- Protects a soft lithium pouch cell in a toy aircraft from hard plastic faces. Two places, 200,000 a year in all.
- Place one: on a flat upright wall, 11 mm high, facing the cell's front end, which is 20 mm wide and 10 high with rounded edges. The gap there is 1.0 mm, and the cell has 0.55 mm of play behind it.
- Place two: under a flat roof, 9 mm wide and 26 long, 1.7 mm above the cell.
- In a crash the cell presses on it with about 9 N.
- Stuck in by hand; the cell slides past at every charge.

One size for both places means one cutting die and nothing to mix up at the bench. The roof sets the width at 9 mm, and the cell's 20 mm front end sets the length at 19 mm. Laid across the wall, the pad covers nearly the whole end of the pouch; laid along the roof, it fits within the 26 mm.

It is die cut from dense foam sheet, 1 mm thick. That fills the gap in front of the cell and leaves 0.7 mm over it, so the cell slides in without dragging the pad off. In a crash, 9 N on about 170 mm² is 0.05 MPa, spread over the pouch with no edge to dent it. The corners are rounded to 1 mm so that they don't lift.

The part in CadQuery (millimetres):

```python
"""Cell pad. One lies on the bulkhead before the pouch, and one on the roof over it."""

import cadquery as cq

PAD_W, PAD_L, PAD_T = 9, 19, 1
FOAM_R = 1

result = (
    cq.Workplane("XY")
    .rect(PAD_W, PAD_L)
    .extrude(PAD_T)
    .edges("|Z")
    .fillet(FOAM_R)
)
```
